Four of these uprights, 200 a year, hold up the instrument frame of a field rover, each on a 20 mm square rail through which an M5 screw comes up 11.5 mm into its foot. From the foot, the frame's top lies at 345 mm; there a 20 mm square side bar with an M5 thread in its end butts against it, centred 10 mm lower, and further bars meet it on the same face and on the one beside it at heights that the user may change. Its share of a sideways push near the top is 100 N, with the next cross bar 325 mm above the foot, and it stands in the open.

Bars that meet it at any height need slots, so I saw it from 20 mm slotted 6063-T6 bar, 345 mm long, and anodise it.

The foot is tapped M5 in the bar's own core hole, 15 mm deep, so the screw has thread to spare. Held at both ends, the post sees 100 × 325 / 2 = 16 N m at the foot. The screw sits 10 mm from the post's edge and so pulls with 1.6 kN, which an M5 in 11.5 mm of thread can take. How far the frame sways is left to a test.

At the top, 10 mm below the end, a 5.5 mm cross hole with a 9 mm counterbore takes the screw into the side bar. Its head is sunk 6.5 mm, so the outside stays flush and no bracket is needed at that joint.

The model, in OpenSCAD:

```openscad
// Post. Its origin is at mid-length, so the foot is z = -172.5; the side bar butts against the -y face.

$fn = 96;

// 20 series, slot 6
BAR = 20;
SLOT = 6.2;
SLOT_LIP = 1.8;
SLOT_WIDE = 11;
SLOT_DEEP = 6.1;
WEB = 1.5;
CORE = 4.2;
BAR_R = 1.5;

FRAME_H = 365;
POST_L = FRAME_H - BAR;
SINK_D = 9;
SINK_DEEP = 6.5;
END_TAP = 15;
CLEAR = 5.5;  // M5
eps = 0.01;

module slot_outline() {
    half = BAR / 2;
    skew = WEB / sqrt(2);
    slot = [
        [SLOT / 2, half + eps],
        [SLOT / 2, half - SLOT_LIP],
        [SLOT_WIDE / 2, half - SLOT_LIP],
        [SLOT_WIDE / 2, SLOT_WIDE / 2 + skew],
        [half - SLOT_DEEP - skew, half - SLOT_DEEP]
    ];
    polygon(concat(slot, [for (i = [len(slot) - 1 : -1 : 0]) [-slot[i].x, slot[i].y]]));
}

module bar_section() {
    difference() {
        offset(r = BAR_R) square(BAR - 2 * BAR_R, center = true);
        for (a = [0 : 90 : 270]) rotate(a) slot_outline();
        circle(d = CORE);
    }
}

// Counterbored M5 holes across a bar, with the heads toward +y.
module sunk_screws(heights) {
    for (z = heights)
        translate([0, BAR / 2, z]) rotate([90, 0, 0]) {
            translate([0, 0, -eps]) cylinder(d = CLEAR, h = BAR + 2 * eps);
            translate([0, 0, -eps]) cylinder(d = SINK_D, h = SINK_DEEP + eps);
        }
}

module post() {
    difference() {
        linear_extrude(POST_L, center = true) bar_section();
        translate([0, 0, -POST_L / 2 - eps]) cylinder(d = 5, h = END_TAP + eps);
        sunk_screws([(POST_L - BAR) / 2]);
    }
}

post();
```
